Main housing of a size 22 mincing head; 3,000 a year. Distances run forward from the machine's mounting face, on the auger's axis.

- Machine: recess 60 across, 4 deep; two M8 studs on an 80 circle, level with the axis, 14.8 proud, with nuts 6.8 high.
- Bush: 32.07 across, 32 long, its 45 mm flange seated at 34. Juice passing it must not reach the machine.
- Thrust washer: 45 across, from 36 to 39, between the bush's 2 mm flange and the auger.
- Auger: 69 across, from 39 to 142, with a plain 6 mm disc at the rear. Meat must not turn with it.
- Knife: 73.5 across, 146 to 153.
- Plate: 82.6 across, 153 to 161, keyed by a 5 × 30 dowel; 2 mm of rearward wear travel.
- Ring nut: square thread 96 × 4, right hand, lying from 145 to 156 and moving 2 rearward with wear.
- Feed: vertical at 84. Tray tube 50 across, reaching from 171 down to 124 above the axis; 47 mm pusher below.

Loads: 40 N m, 10 bar, 11.6 N m from the tray. Cold meat, daily hand washing.

Ten bar and 40 N m are modest for iron, and the shape is a hollow tee, so I sand cast it in grey iron round one core and tin it. The bore is 70 mm, 0.5 clear of the auger, inside a 94 mm barrel. Five flutes, 3 deep, stop the meat turning; none lies on top, and they end before the disc so that it closes a plain bore.

The mouth steps from an 82.9 recess to a 74.5 knife chamber, with the recess floor 2 mm behind the plate for wear. The dowel's hole lies half in the recess wall and runs on into solid metal for grip.

A parallel 51 mm throat keeps the pusher close; its top 50 mm is milled to 50.3 for the tray tube. Behind the barrel a 50 mm waist gives the nuts room. The flange has two 9 mm slots and a 59.8 mm register, with a pocket and a channel that drain juice downward. The register is turned to that size before tinning: 0.03 of tin a side makes it about 59.86, which leaves 0.14 of play in the machine's 60 mm recess. Turned to the recess's own 60.0, it would come out at about 60.06 and not enter.

The part in CadQuery (millimetres):

```python
"""Body. The casting with its threaded mouth, slotted flange, bores and seats.

x runs rearward along the auger's axis from the ring nut's outer face, and Z points up; the machine's mounting face is at x = 168.
"""

import math

import cadquery as cq

LIP_T = 7
THREAD_D, THREAD_ROOT_D, THREAD_PITCH, THREAD_GROOVE = 96, 93, 4, 2.3  # square thread, right hand
THREAD_LEAD_IN = 1.7
WEAR = 2  # travel left to plate and nut for taking up wear
PLATE_D = 82.6
PLATE_T = 8
PIN_ANGLE = 80  # place of the dowel's hole, in degrees from +Y toward the top
PIN_D, PIN_L = 5, 30  # plain ISO 2338 dowel; it reaches past the knife chamber into the barrel's full wall
CUT_X = LIP_T + PLATE_T
KNIFE_D = 73.5
KNIFE_T = 10
BLADE_T = 7
COLLAR_T = 4
COLLAR_SEAT = 3
AUGER_D = 69
AUGER_L = 103
AUGER_X = CUT_X + KNIFE_T + COLLAR_T - COLLAR_SEAT
WASHER_D = 45
WASHER_T = 3
BUSH_D = 32
BUSH_FLANGE_T = 2
THRUST_X = AUGER_X + AUGER_L + WASHER_T + BUSH_FLANGE_T
MOUTH_X, THREAD_END, RUNOUT_D = LIP_T + WEAR, 24, 92.6
BARREL_D, BARREL_START, BARREL_END, BLEND = 94, 28, 145, 3
NECK_X, NECK_H, NECK_TOP_D, NECK_BASE_D = 84, 171, 63, 93.5
FLANGE_D, FLANGE_X, FLANGE_T, FLANGE_EDGE, SLOT_W, SLOT_CORNER, BOLT_R = 104, 161, 7, 1, 9, 3, 40
WAIST_D, BOSS_D, BOSS_L, REGISTER_D, REGISTER_H = 50, 56, 3, 59.8, 3  # the register as turned; tin adds 0.06, and the machine's recess is 60
RECESS_D, RECESS_LEAD_IN, CHAMBER_D, CHAMBER_END = PLATE_D + 0.3, 1.5, KNIFE_D + 1, CUT_X + BLADE_T + WEAR
BORE_D, BORE_STOCK = AUGER_D + 1, 1.5
FLUTES, FLUTE_STEP, FLUTE_D, FLUTE_DEPTH = 5, 60, 18, 3  # they keep the meat from spinning; none on top, toward the throat
FLUTE_START, FLUTE_END = 21, 119  # they run out ahead of the auger's disc, which closes the bore
THROAT_D, SEAT_L, SEAT_EDGE = 51, 50, 1.5
THRUST_BOSS_H, THRUST_STOCK, BUSH_LEAD_IN = 3.5, 2, 0.5
DRAIN_D, DRAIN_W, DRAIN_DEPTH = 44, 8, 4.5  # juice that passes the bush runs out below, short of the gearmotor
PIN_R = RECESS_D / 2  # the pin lies half in the wall and half in the plate, like a key
PIN_X, BORE_END = MOUTH_X + 0.5, AUGER_X + AUGER_L + 1
FLANGE_END, RECESS_END = FLANGE_X + FLANGE_T, CUT_X + WEAR
BODY_END = FLANGE_END + REGISTER_H
LEAD_IN = math.tan(math.radians(30))  # slope of the mouths that guide plate and auger home
SPOUT_D = 50
SEAT_D = SPOUT_D + 0.3


def turned(*outline):
    """A solid of revolution about the X axis, from (diameter, x) corners."""
    return (
        cq.Workplane("XY")
        .polyline([(x, d / 2) for d, x in outline])
        .close()
        .revolve(360, (0, 0, 0), (1, 0, 0))
    )


def rod(d, start, end):
    return turned((0, start), (d, start), (d, end), (0, end))


def thread_groove(inner_d, outer_d, start, turns):
    """The groove of the ring thread, one solid a turn."""
    helix = cq.Wire.makeHelix(THREAD_PITCH, THREAD_PITCH, THREAD_D / 2)
    turn = (
        cq.Workplane("XZ")
        .center((inner_d + outer_d) / 4, 0)
        .rect((outer_d - inner_d) / 2, THREAD_GROOVE)
        .sweep(cq.Workplane(obj=helix), isFrenet=True)
        .val()
    )
    return (
        cq.Workplane("YZ")
        .pushPoints([(0, 0, start + k * THREAD_PITCH) for k in range(turns)])
        .eachpoint(lambda loc: turn.moved(loc), True)
    )


def body_outside():
    """Barrel, neck and waist as cast."""
    barrel = turned(
        (0, BARREL_START), (BARREL_D, BARREL_START), (BARREL_D, BARREL_END - 1), (WAIST_D, BARREL_END),
        (WAIST_D, FLANGE_X - BOSS_L - BLEND), (BOSS_D, FLANGE_X - BOSS_L), (BOSS_D, FLANGE_X), (0, FLANGE_X),
    )
    barrel = barrel.edges(cq.selectors.BoxSelector((BARREL_END - 2, -1, -1), (BARREL_END + 1, 1, 1))).fillet(BLEND)
    neck = cq.Solid.makeCone(NECK_BASE_D / 2, NECK_TOP_D / 2, NECK_H, cq.Vector(NECK_X, 0, 0))
    return barrel.union(neck).edges("%BSPLINE").fillet(BLEND)


def body_room():
    """The fluted barrel and the throat, as cored; the boring runs out in a round trough about the bush's boss."""
    core, trough, floor = BORE_D / 2 - BORE_STOCK, BORE_D / 2 + 1, THRUST_X + THRUST_BOSS_H
    room = (
        cq.Workplane("XY")
        .polyline([
            (CHAMBER_END, 0), (THRUST_X - THRUST_STOCK, 0), (THRUST_X - THRUST_STOCK, WASHER_D / 2), (floor, WASHER_D / 2),
            (floor, trough), (BORE_END + 1, trough), (BORE_END - 3, core), (CHAMBER_END, core),
        ])
        .close()
        .revolve(360, (0, 0, 0), (1, 0, 0))
        .faces(">X").edges().fillet(BLEND)
    )
    flutes = (
        cq.Workplane("YZ", origin=(FLUTE_START, 0, 0))
        .polarArray(BORE_D / 2 + FLUTE_DEPTH - FLUTE_D / 2, 90 + FLUTE_STEP, FLUTE_STEP, FLUTES, fill=False)
        .circle(FLUTE_D / 2)
        .extrude(FLUTE_END - FLUTE_START)
        .edges("%CIRCLE").fillet(FLUTE_D / 2 - 0.5)
    )
    throat = cq.Workplane("XY", origin=(NECK_X, 0, 0)).circle(THROAT_D / 2).extrude(NECK_H - SEAT_L)
    return room.union(flutes).union(throat)


def lead_in(d, length, start):
    """The cone that narrows over `length` to a bore of d."""
    return turned((0, start), (d + 2 * length * LEAD_IN, start), (d, start + length), (0, start + length))


body = rod(THREAD_D, MOUTH_X, THREAD_END).edges("%CIRCLE").chamfer(THREAD_LEAD_IN)
body = body.cut(thread_groove(THREAD_ROOT_D, THREAD_D + 2, MOUTH_X - THREAD_PITCH, 6))
body = body.union(rod(RUNOUT_D, THREAD_END, BARREL_START))
body = body.union(body_outside())

flange = (
    cq.Workplane("YZ", origin=(FLANGE_X, 0, 0))
    .circle(FLANGE_D / 2)
    .extrude(FLANGE_T)
    .pushPoints([(-FLANGE_D / 2, 0), (FLANGE_D / 2, 0)])
    .slot2D(FLANGE_D - 2 * BOLT_R + SLOT_W, SLOT_W)
    .cutBlind(FLANGE_T)
    .edges("|X")
    .filter(lambda e: abs(e.Center().y) > BOLT_R + 1)
    .fillet(SLOT_CORNER)
)
body = body.union(flange)
body = body.cut(turned((FLANGE_D - 2 * FLANGE_EDGE, FLANGE_X), (FLANGE_D + 2, FLANGE_X), (FLANGE_D + 2, FLANGE_X + FLANGE_EDGE + 1)))
body = body.union(rod(REGISTER_D, FLANGE_END, BODY_END))

body = body.cut(body_room())
for d, end in (RECESS_D, RECESS_END), (CHAMBER_D, CHAMBER_END), (BORE_D, THRUST_X), (BUSH_D, BODY_END):
    body = body.cut(rod(d, MOUTH_X, end))
for d, length, start in (RECESS_D, RECESS_LEAD_IN, MOUTH_X), (BORE_D, (CHAMBER_D - BORE_D) / 2 / LEAD_IN, CHAMBER_END):
    body = body.cut(lead_in(d, length, start))
body = body.cut(turned((0, THRUST_X), (BUSH_D + 2 * BUSH_LEAD_IN, THRUST_X), (BUSH_D, THRUST_X + BUSH_LEAD_IN), (0, THRUST_X + BUSH_LEAD_IN)))

drain = (
    cq.Workplane("YZ", origin=(BODY_END, 0, 0))
    .circle(DRAIN_D / 2)
    .extrude(-DRAIN_DEPTH)
    .center(0, -FLANGE_D / 2)
    .rect(DRAIN_W, FLANGE_D)
    .extrude(-DRAIN_DEPTH)
)
body = body.cut(drain)

pin_hole = (
    cq.Workplane("YZ", origin=(MOUTH_X, 0, 0))
    .moveTo(PIN_R * math.cos(math.radians(PIN_ANGLE)), PIN_R * math.sin(math.radians(PIN_ANGLE)))
    .circle(PIN_D / 2)
    .extrude(PIN_X + PIN_L - MOUTH_X)
)
body = body.cut(pin_hole)

body = (
    body.faces(">Z")
    .workplane(origin=(NECK_X, 0, NECK_H))
    .cskHole(SEAT_D, SEAT_D + 2 * SEAT_EDGE, 90, SEAT_L)
)

result = body
```
